Over a mower's main cutting disc, whose blades sweep a 220 mm circle at 26 m/s, a hood must keep feet away from the sides and rear and stop a loose 3 g blade, yet let standing grass reach the blades from the front. Taking the blades' underside and the disc's axis as datum, the hood meets a motor cup 27 mm up, where three M4 motor screws on a 32 mm circle and a turning hub neck of 14 mm come through, and it must also press the 1.2 mm foot of a rubber bellows, 40.4 mm in bore, to 1 mm against that cup. Under the hood the hub's flange, 44 mm across, turns with its top 21 mm up, and the screws' heads above it are 7.6 mm across and 2.2 mm high. The chassis floor comes down to 32 mm outside a radius of 48 mm, neighbours leave a radius of 120 mm, and 60,000 are needed a year, for use in wet grass.

A loose blade carries 0.5 x 0.003 x 26² = 1 J, so the hood needs toughness more than stiffness. I choose PP-GF30 with a 3 mm wall, which also takes up hardly any water; the impact is to be tested.

The skirt's outer radius of 117 mm leaves 4 mm between its inside and the blade tips. At the sides and rear it comes down to 5 mm below the blades' underside. If it ended level with them, it would cover only the blades' own 0.6 mm, and couldn't be relied on to stop a loose blade or a toe. Across the front the rim is raised to 13 mm above the blades' underside, so that the grass isn't flattened before it is cut. A blade could fly out under that rim, so 19 bars, 6 mm wide with 12 mm gaps, hang from it as low as the sides, too close for an 18 mm wide blade to fly through flat. They leave two thirds of the front open to the grass. A blade that has turned on edge can still slip between them, and a single bar, less than 3 mm thick, may have to take the whole blow, so the impact test must strike the bars too. A slope joins the two levels, and a two-plate mould can part along it; the bars taper to their tips, so that its lower half draws off them.

In the middle a pad stands 1 mm proud of the roof. The recess for the screw heads under it reaches 1.5 mm past its edge, and leaves a ring there that is only 2 mm thick. The motor screws pull it hard against the cup, and the bellows' foot round it is squeezed to exactly 1 mm. Twelve ribs, 4 mm high, stiffen the flat roof outside the bellows. They end 30 mm up, under the chassis floor.

The part in FreeCAD (millimetres):

```python
"""Main guard."""

import math
import FreeCAD as App
import Part
from FreeCAD import Vector

DRAFT = 0.0175  # 1 degree, as a slope
WALL = 3
MOTOR_FACE = 30
MOTOR_PCD = 32
GUARD_TOP = MOTOR_FACE - WALL
GUARD_WALL = 3
MAIN_GUARD_R = 117
GUARD_MOUTH, GUARD_PAD_R = 14, 19.8  # the front rim lies 1 below the first, a height; the second is the pad's radius
GUARD_LOW = -5  # the sides, the rear and the bars in front end here, below the blades
BAR_WIDE, BAR_PITCH, BARS = 6, 9, 9  # width, degrees from bar to bar, and bars to each side of the middle one
BELLOWS_D = 84
BELLOWS_SQUEEZED = 1

ORIGIN, X_AXIS, Z_AXIS = Vector(0, 0, 0), Vector(1, 0, 0), Vector(0, 0, 1)


def polar(radius, degrees):
    return radius * math.cos(math.radians(degrees)), radius * math.sin(math.radians(degrees))


def drafted(x0, x1, wide, root, tip, slope=DRAFT):
    """A bar along x, centred on y = 0, that narrows from its root to its tip."""
    inset = slope * abs(tip - root)
    low, high = (0, inset) if root < tip else (inset, 0)
    half = wide / 2
    wedge = Part.makeWedge(x0 + low, min(root, tip), -half + low, -half + high, x0 + high,
                           x1 - low, max(root, tip), half - low, half - high, x1 - high)
    return wedge.rotated(ORIGIN, X_AXIS, 90)  # a wedge narrows along y


def around(count, shape, start=0):
    return [shape.rotated(ORIGIN, Z_AXIS, start + 360 * k / count) for k in range(count)]


MOTOR_SCREWS = [polar(MOTOR_PCD / 2, a) for a in (90, 210, 330)]
HOOD_TOP = GUARD_TOP - BELLOWS_SQUEEZED


def guard_form(radius, depth):
    pad = GUARD_PAD_R + depth / 2
    mouth = Vector(radius - 0.1 - depth, 0, GUARD_MOUTH)
    shoulder = Vector(radius - 3.5 - depth, 0, HOOD_TOP - depth)

    # the shoulder's rounding
    rounding = 9 - depth
    into, out = (shoulder - mouth).normalize(), Vector(-1, 0, 0)
    bend = into.getAngle(out)
    reach = rounding * math.tan(bend / 2)
    start, end = shoulder - into * reach, shoulder + out * reach
    middle = shoulder + (out - into).normalize() * (rounding * (1 / math.cos(bend / 2) - 1))

    sides = Part.makePolygon([
        end,
        Vector(pad + 0.1, 0, HOOD_TOP - depth),
        Vector(pad, 0, GUARD_TOP - depth),
        Vector(0, 0, GUARD_TOP - depth),
        Vector(0, 0, -30),
        Vector(radius + 0.5 - depth, 0, -30),
        mouth,
        start,
    ])
    arc = Part.Arc(start, middle, end).toShape()
    return Part.Face(Part.Wire(sides.Edges + [arc])).revolve(ORIGIN, Z_AXIS, 360)


def guard(radius, under_rim, *extras):
    """A hood over a disc. The motor's screws draw its pad up to the cup, and squeeze the bellows' foot round the pad."""
    hood = guard_form(radius, 0).cut(under_rim).multiFuse(list(extras))
    hood = hood.cut(guard_form(radius, GUARD_WALL))
    hood = hood.cut(Part.makeCylinder(10.1, GUARD_TOP + 1))
    for x, y in MOTOR_SCREWS:
        hood = hood.cut(Part.makeCylinder(2.25, GUARD_TOP + 1, Vector(x, y, 0)))
    return hood.removeSplitter()


def under_main_rim():
    """The rim is raised across the whole swath in front, so that the grass stands up into the blades."""
    profile = [(-200, -60), (-200, GUARD_MOUTH - 1), (-38, GUARD_MOUTH - 1), (-10, GUARD_LOW), (200, GUARD_LOW), (200, -60)]
    points = [Vector(-300, y, z) for y, z in profile]
    return Part.Face(Part.makePolygon(points + points[:1])).extrude(Vector(600, 0, 0))


def front_bars():
    """Bars 12 apart hang from the raised rim, too close for a blade to fly through flat; the hood's inside trims them."""
    bar = drafted(MAIN_GUARD_R - GUARD_WALL - 1, MAIN_GUARD_R - 0.3, BAR_WIDE, GUARD_MOUTH, GUARD_LOW, slope=DRAFT * 0.6)
    return [bar.rotated(ORIGIN, Z_AXIS, 270 + k * BAR_PITCH) for k in range(-BARS, BARS + 1)]


ribs = around(12, drafted(BELLOWS_D / 2 + 5, MAIN_GUARD_R - 14, 2, HOOD_TOP - 1, HOOD_TOP + 4))
result = guard(MAIN_GUARD_R, under_main_rim(), *front_bars(), *ribs)
Part.show(result)
```
